The one structural part of a riding spur: it grips the boot heel and carries a turning wheel and two strap fittings. Datum: back of the boot at its heel ledge, on the centre plane.
- Boot: 80 mm wide, 40 mm radius at the back, firm there for 30 mm above the ledge; fitted cold by a saddler.
- Wheel: 32 mm across, 3.04 mm thick; axle 55 mm behind, 21 mm up; pin 4.9 mm, stepping to 3.4 mm on the horse's side.
- Strap fittings: barrels 13.4 mm long, 5.5 mm across, on 2.5 mm wires, centred 71.4 mm forward, 44.5 mm out, 29.1 mm up, splayed 3°.
- Sheet decoration lies flat on the outward side; left and right spurs are needed.
- Loads: 150 N sideways at the wheel's rim; 100 N forward or up, 19 mm above each barrel's axis.
- Outdoors; 3,000 a year.

Band, shank and four knuckles in one piece avoid welds beside the decoration, so I investment cast it in soft low-carbon steel, which a saddler can bend.

The band is 26 x 3.5 mm. The shank is 10 mm thick with flat sides for the decoration. A 3.6 mm slot gives the wheel 0.56 mm of side play and leaves 3.2 mm cheeks. Its floor is 18 mm from the axle, 2 mm past the wheel's tips. With the load 34 mm from that floor and shared evenly, each cheek sees 2,550/20 = about 130 MPa.

The slot is too deep and narrow to cast, so it is cut. The pin holes are drilled 5 mm and 3.5 mm; drilling from the other side makes the opposite hand.

Knuckles 6 mm long stand 14 mm apart, which leaves the barrels 0.6 mm of end play. Their 2.6 mm holes are countersunk outside for riveted wire. The band's edges toward the boot are rounded 1 mm.

CAD program (CadQuery, mm):

```python
"""Body. The casting with its fork, the stepped hole for the rowel's pin, and through holes for the hinge pins."""

from math import cos, radians, sin, tan
import cadquery as cq

HEEL_R = 40
ARM = 48
SPLAY = 3  # each arm opens by this angle
BAND_H = 26
BAND_T = 3.5
BOOT_R, EDGE_R = 1, 0.5  # rounded edges toward the boot, and elsewhere; the overlays end where the rounding begins
SHANK_T = 10
PIVOT = (-55, 21)
TIP_R, TIP_FROM, TIP_SWEEP = 6, 139, 183
BACK, THROAT = (30, 72), (16, 92)  # radius and sweep of the arcs that leave the tip
NECK_R, FOOT_R, BLEND_R = 15, 3, 2.5
SLOT_END = -37
SLOT_W = 3.6
NEAR_HOLE, FAR_HOLE = 5, 3.5  # in the cheeks, for the pin's journal and its tenon
ROWEL_D = 32
HINGE_L, KNUCKLE_L = 26, 6
UNDERCUT_L, UNDERCUT_H = 2.4, 1  # the gap under the barrel runs on under both knuckles
HINGE_AT = 14.3  # its middle, from the arm's end
KNUCKLE_R, KNUCKLE_END_R, KNUCKLE_LEAN = 2.75, 0.8, 30
RAMP_L, RAMP_H, RAMP_R = 3, 4, 1.5  # up to the first knuckle
KNUCKLE_HOLE = 2.6
PEEN_D = 3.6
FOLD_IN = 100  # from upright, until the strap fitting lies on the band's edge
HINGE_Z = BAND_H - BOOT_R + (KNUCKLE_R + BOOT_R - (KNUCKLE_R - BOOT_R) * cos(radians(FOLD_IN))) / sin(radians(FOLD_IN))
NEAR_HINGE = cq.Location((HEEL_R, 0, 0), (0, 0, 1), -SPLAY) * cq.Location(
    (ARM - HINGE_AT, -HEEL_R - KNUCKLE_R, HINGE_Z)
)
HINGE_X, HINGE_Y, _ = NEAR_HINGE.toTuple()[0]
GAP_L = HINGE_L - 2 * KNUCKLE_L


def polar(center, radius, angle):
    """The point at this radius and angle from the center."""
    return center[0] + radius * cos(radians(angle)), center[1] + radius * sin(radians(angle))


def heel_line(radius):
    """From the near arm's end, round the heel, and on along the far arm."""
    x, y = polar((HEEL_R, 0), radius, 270 - SPLAY)
    end_x, end_y = polar((x, y), ARM, -SPLAY)
    return (
        cq.Workplane()
        .moveTo(end_x, end_y)
        .lineTo(x, y)
        .threePointArc((HEEL_R - radius, 0), (x, -y))
        .lineTo(end_x, -end_y)
        .wire()
        .val()
    )


def side_profile(step):
    """The side view as a wide block: round tip, arched back, throat, and the ramp up to the first knuckle."""
    tip_to = TIP_FROM + TIP_SWEEP
    back_at = polar(PIVOT, TIP_R - BACK[0], TIP_FROM)
    throat_at = polar(PIVOT, TIP_R + THROAT[0], tip_to)
    back_to = TIP_FROM - BACK[1]
    throat_from = tip_to - 180
    throat_to = throat_from - THROAT[1]
    upper = polar(back_at, BACK[0], back_to)
    lower = polar(throat_at, THROAT[0], throat_to)
    neck = upper[0] + (BAND_H - upper[1]) / tan(radians(back_to - 90))
    foot = lower[0] - lower[1] / tan(radians(throat_to - 90))
    return (
        cq.Workplane("XZ", origin=(0, 2 * HEEL_R, 0))
        .moveTo(foot, 0)
        .lineTo(*lower)
        .threePointArc(polar(throat_at, THROAT[0], (throat_from + throat_to) / 2), polar(PIVOT, TIP_R, tip_to))
        .threePointArc(polar(PIVOT, TIP_R, TIP_FROM + TIP_SWEEP / 2), polar(PIVOT, TIP_R, TIP_FROM))
        .threePointArc(polar(back_at, BACK[0], (TIP_FROM + back_to) / 2), upper)
        .lineTo(neck, BAND_H)
        .lineTo(step - RAMP_L, BAND_H)
        .lineTo(step, BAND_H + RAMP_H)
        .lineTo(step + 2 * RAMP_R, BAND_H + RAMP_H)
        .lineTo(step + 2 * RAMP_R, BAND_H)
        .lineTo(2 * ARM, BAND_H)
        .lineTo(2 * ARM, 0)
        .close()
        .extrude(4 * HEEL_R)
        .edges(cq.selectors.NearestToPointSelector((neck, 0, BAND_H)))
        .fillet(NECK_R)
        .edges(cq.selectors.NearestToPointSelector((foot, 0, 0)))
        .fillet(FOOT_R)
        .edges("|Y")
        .filter(lambda edge: abs(edge.Center().x - step) < 2 * RAMP_L)
        .fillet(RAMP_R)
    )


def knuckles():
    """The two knuckles of the near hinge, level with the band on the boot's side."""
    outside, top = KNUCKLE_R - BAND_T, BAND_H - HINGE_Z
    crown_end = polar((0, 0), KNUCKLE_R, 180 + KNUCKLE_LEAN)
    bottom = crown_end[1] + (outside - crown_end[0]) * tan(radians(KNUCKLE_LEAN - 90))
    pair = (
        cq.Workplane("YZ", origin=(-HINGE_L / 2, 0, 0))
        .moveTo(KNUCKLE_R, 0)
        .threePointArc(polar((0, 0), KNUCKLE_R, (180 + KNUCKLE_LEAN) / 2), crown_end)
        .lineTo(outside, bottom)
        .lineTo(KNUCKLE_R, bottom)
        .close()
        .extrude(HINGE_L)
        .faces("|X")
        .edges()
        .filter(lambda edge: edge.BoundingBox().zmax > top)
        .fillet(KNUCKLE_END_R)
        .cut(cq.Workplane().box(GAP_L, BAND_H, BAND_H))
    )
    pair = (
        pair.edges()
        .filter(lambda edge: abs(abs(edge.Center().x) - GAP_L / 2) < 0.01 and edge.BoundingBox().zmax > top)
        .fillet(EDGE_R)
    )
    return cq.Workplane(obj=pair.val().moved(NEAR_HINGE))


def undercut():
    """The slot along the top of the near arm, from the boot's side outward."""
    return (
        cq.Workplane("XZ", origin=(HINGE_X, HINGE_Y + BAND_T, BAND_H + UNDERCUT_H / 2))
        .slot2D(GAP_L + 2 * UNDERCUT_L, UNDERCUT_H)
        .extrude(2 * BAND_T)
    )


def hinge_bore():
    """The near hinge's pin hole, countersunk at both ends and kept clear beyond them, through the ramp."""
    hole, peen, end = KNUCKLE_HOLE / 2, PEEN_D / 2, HINGE_L / 2
    sink = end - (peen - hole)
    bore = (
        cq.Workplane()
        .polyline(
            [
                (-2 * end, 0),
                (-2 * end, peen),
                (-end, peen),
                (-sink, hole),
                (sink, hole),
                (end, peen),
                (2 * end, peen),
                (2 * end, 0),
            ]
        )
        .close()
        .revolve(360, (0, 0, 0), (1, 0, 0))
    )
    return cq.Workplane(obj=bore.val().moved(NEAR_HINGE))


def body_casting():
    """Band, shank and knuckles, before the fork is slit and the holes are drilled."""
    boot, outer = heel_line(HEEL_R), heel_line(HEEL_R + BAND_T)
    arm_ends = [
        cq.Edge.makeLine(boot.startPoint(), outer.startPoint()),
        cq.Edge.makeLine(boot.endPoint(), outer.endPoint()),
    ]
    plan = cq.Wire.assembleEdges([*boot.Edges(), *outer.Edges(), *arm_ends])
    step = HINGE_X - HINGE_L / 2 + KNUCKLE_END_R

    def toward_boot(edge):
        middle = edge.positionAt(0.5)
        return boot.distance(cq.Vertex.makeVertex(middle.x, middle.y, 0)) < 0.01

    def at_arm_end(edge):
        return edge.positionAt(0.5).x > HINGE_X and edge.Length() < 2 * BAND_T

    shank = (
        cq.Workplane()
        .box(2 * HEEL_R, SHANK_T, 2 * BAND_H, centered=(False, True, False))
        .translate((-BAND_T / 2 - 2 * HEEL_R, 0, 0))
    )
    body = (
        cq.Workplane()
        .add(plan)
        .toPending()
        .extrude(2 * BAND_H)
        .union(shank)
        .edges("|Z")
        .filter(lambda edge: -BAND_T < edge.Center().x < -BAND_T / 2)
        .fillet(BLEND_R)
        .intersect(side_profile(step))
    )
    body = body.edges().filter(lambda edge: toward_boot(edge) or at_arm_end(edge)).fillet(BOOT_R)
    body = body.edges().fillet(EDGE_R)
    pair, slot = knuckles(), undercut()
    return body.union(pair).union(pair.mirror("XZ")).cut(slot).cut(slot.mirror("XZ"))


fork_slot = (
    cq.Workplane()
    .box(ROWEL_D, SLOT_W, 2 * BAND_H)
    .translate((SLOT_END - ROWEL_D / 2, 0, BAND_H))
)
bore = hinge_bore()

result = (
    body_casting()
    .cut(fork_slot)
    .copyWorkplane(cq.Workplane("XZ", origin=(PIVOT[0], -SHANK_T / 2, PIVOT[1])))
    .cboreHole(FAR_HOLE, NEAR_HOLE, SHANK_T / 2, SHANK_T)
    .cut(bore)
    .cut(bore.mirror("XZ"))
)
```
